- Job: closes one side of a drone's hull, between two arm blocks, against rain and grit. It carries no flight load.
- Datum: the hull line on top of the lower plate; u runs along the line, v inward, z up.
- Lower plate: top at z 0, edge at v 10. Holes of 3.4 mm for 2.9 mm tapping screws at u 30 and 111, v 17.
- Upper plate: underside at z 50, edge at v 2. The same holes at u 29 and 114, v 7.
- Arm blocks end the wall at u 0 and u 145. Their flanks stand 15° and 42° off square to the line, and their faces lie 2 mm outside it.
- A cable loom runs inside from v 28.
- Air from -10 to 55 °C, up to 65 °C within.
- 100 a year.

The two plates end 8 mm apart in plan, so a flat upright wall can't meet both edges. Mine stands upright on the hull line from the top to a knee 19.5 mm above the lower plate, then leans in by 10 mm to that plate's edge. At the top it steps in 2 mm to the upper plate.

With a flange inward at top and bottom, the section is a channel open to the inside. Bare, it would draw inward from a mould. But the upright screw holes lie across that draw and would need moving cores, and the screw bosses stand 0.8 mm or more clear of the skin, so a core would be trapped behind them. 100 pieces a year don't pay for such a mould, so I print it in PA12 powder, without supports.

The skin is 2.4 mm thick where it stands upright, and 2.1 to 2.3 mm where it leans. The lower flange ends at v 22, which leaves 6 mm to the loom. Four bosses of 7.6 mm, with 2.3 mm pilot holes 9.5 mm deep, take the tapping screws, so no nuts are needed inside the closed hull. Each end follows its block's flank with 0.3 mm of room, so the wall drops in after the blocks are fixed. Left open, that room would be a slot 0.3 mm wide down each end, which lets in driven rain and fine grit. So once the wall is screwed to both plates, I close each slot from outside with a 3 mm bead of neutral-cure silicone, from plate to plate, and wipe it off the block's face. To take the wall off, both beads must be cut, and new ones laid when it is back.

The part in CadQuery (millimetres):

```python
"""Hip wall left, drawn in its place on the drone, with z up from the ground.

The brief's zero point (u, v and z 0) lies at (207, 19, 515.5), and u runs from there toward (168.5, 158.9).
"""

import cadquery as cq

PLATE_T = 2
BELLY = 513.5  # underside of the lower plate
FRAME_GAP = 50
FLOOR = BELLY + PLATE_T
CEILING = FLOOR + FRAME_GAP
HULL_BACK = 2  # the hull passes so far behind the face of each block
WALL_T = 2.4
WALL_TUCK = 10  # the walls lean in toward the belly by this
WALL_KNEE = 535
RIM_STEP = 2
RIM_SCREW_IN, SOLE_SCREW_IN = 7, 17
RIM_SCREWS = [0.2, 0.8]  # share of the hull edge's length
SOLE_SCREWS = [0.2, 0.8]
ARM_Z = 552
SIDE_ARM = ((209, -2), 0)
REAR_ARM = ((152, 172), 57)
BLOCK_W = 42
BLOCK_DEPTH = 31
PILOT_HOLE = 2.3  # for 2.9 tapping screws
Z = cq.Vector(0, 0, 1)


def inset(points, by):
    """An anticlockwise polygon, each side moved inward."""
    corners = []
    for a, b, c in zip([points[-1], *points], points, [*points[1:], points[0]]):
        m, n = (Z.cross(cq.Vector(*q) - cq.Vector(*p)).normalized() for p, q in ((a, b), (b, c)))
        corner = cq.Vector(*b) + (m + n) * (by / (1 + m.dot(n)))
        corners.append((corner.x, corner.y))
    return corners


ROOTS = [cq.Location((*root, ARM_Z), (0, 0, 1), bearing) for root, bearing in (SIDE_ARM, REAR_ARM)]


def spot(place, x=0, y=0, z=0):
    return (place * cq.Location((x, y, z))).toTuple()[0]


def block_corners(k):
    return [spot(ROOTS[k], -HULL_BACK, y)[:2] for y in (-BLOCK_W / 2, BLOCK_W / 2)]


# The hull from the side block to the rear block; the wall stands on its second side
HULL = [*block_corners(0), *block_corners(1)]


def along_hull(shares, by):
    """Points on the wall's side of the hull, so far inside it."""
    (x0, y0), (x1, y1) = inset(HULL, by)[1:3]
    return [(x0 + (x1 - x0) * share, y0 + (y1 - y0) * share) for share in shares]


RIM_SPOTS = along_hull(RIM_SCREWS, RIM_SCREW_IN)
SOLE_SPOTS = along_hull(SOLE_SCREWS, SOLE_SCREW_IN)

# Section of the wall, a channel open to the inside: (distance inside the hull, z)
section = [
    (WALL_TUCK, FLOOR),
    (SOLE_SCREW_IN + 5, FLOOR),
    (SOLE_SCREW_IN + 5, FLOOR + WALL_T),
    (WALL_TUCK - 1 + WALL_T, FLOOR + WALL_T),
    (WALL_T, WALL_KNEE),
    (WALL_T, CEILING - 3),
    (RIM_SCREW_IN + 5, CEILING - 3),
    (RIM_SCREW_IN + 5, CEILING),
    (RIM_STEP, CEILING),
    (0, CEILING - RIM_STEP),
    (0, WALL_KNEE),
]
run = cq.Vector(*HULL[2]) - cq.Vector(*HULL[1])
wall = (
    cq.Workplane(cq.Plane(origin=(*HULL[1], 0), xDir=Z.cross(run), normal=run))
    .polyline(section)
    .close()
    .extrude(run.Length)
)

# Screw bosses under the rim and on the sole
for spots, z, up in ((RIM_SPOTS, CEILING, -1), (SOLE_SPOTS, FLOOR, 1)):
    seats = cq.Workplane("XY", origin=(0, 0, z)).pushPoints(spots)
    wall = wall.union(seats.circle(7.6 / 2).extrude(up * 11))
    wall = wall.cut(seats.circle(PILOT_HOLE / 2).extrude(up * 9.5))

# Room for the hinge blocks
block = cq.Workplane("XY").box(2 * BLOCK_DEPTH + 8, BLOCK_W + 0.6, 2 * FRAME_GAP)  # leaves 0.3 at each flank, closed with silicone from outside
for root in ROOTS:
    wall = wall.cut(cq.Workplane(obj=block.val().moved(root)))

result = wall
```
